Job: hold a small laser scanner close behind a slot in a robot's shell, and let it be fitted from inside once the shell is on. Datum: the scanner's axis, y rearwards.

The scanner weighs 45 g, is 38.6 mm square, and has M3 threads 6 mm deep at (±14,±14) underneath. It stands on a steel plate whose front edge lies 4 mm ahead of the axis; beyond that there is air. The plate has 3.4 mm holes at (±26,14) for screws from below, and 6.1 mm holes at (±14,14). Two sensors flank the place, with inner faces 70 mm apart. The fitter works at arm's length through a side hatch and can't hold a nut. The beam's height allows up to 2 mm under the scanner. 300 robots a year, one each.

At 45 g strength is no issue; finding the place blind is. A flat 1.5 mm aluminium plate, laser-cut, is enough and stays inside the 2 mm allowed.

Four M3 screws hold the scanner from below through 3.4 mm holes. The two rear screw heads, 5.7 mm across, drop into the steel plate's 6.1 mm holes and locate the unit. The two front heads hang free ahead of the plate's edge, so the bracket lies flat.

It is 69.2 mm wide, so the flanking sensors guide it in with 0.4 mm of play each side. It is 42 mm deep, just beyond the scanner's body. Two 4.2 mm holes at (±26,14) take pressed-in M3 nuts, so the fitter only turns screws from below.

The model, in CadQuery:

```python
"""Lidar bracket."""

import cadquery as cq

SIDES = (1, -1)  # the robot's left, then its right


def grid(x, y, about=(0, 0)):
    """Four points, x and y each side of a middle."""
    return [(about[0] + i * x, about[1] + k * y) for i in SIDES for k in SIDES]


CLEAR = {3: 3.4, 4: 4.5, 5: 5.5, 6: 6.6}  # ISO 273 clearance holes
CLINCH_NUTS = {3: (4.2, 6.3, 1.5), 4: (5.4, 7.9, 2), 6: (8.7, 11, 4)}  # hole, body, body height
LIDAR_HOLES = grid(14, 14)
LIDAR_BRACKET, LIDAR_BRACKET_T, LIDAR_NUTS = (69.2, 42, 4), 1.5, [(side * 26, 14) for side in SIDES]  # the flanking sensors guide it in, with 0.4 of play each side

length, width, corner = LIDAR_BRACKET
bracket = (
    cq.Workplane("XY")
    .rect(length, width)
    .extrude(LIDAR_BRACKET_T)
    .edges("|Z")
    .fillet(corner)
)
for d, spots in ((CLEAR[3], LIDAR_HOLES), (CLINCH_NUTS[3][0], LIDAR_NUTS)):
    bracket = bracket.cut(
        cq.Workplane("XY").pushPoints(spots).circle(d / 2).extrude(LIDAR_BRACKET_T)
    )

result = bracket
```
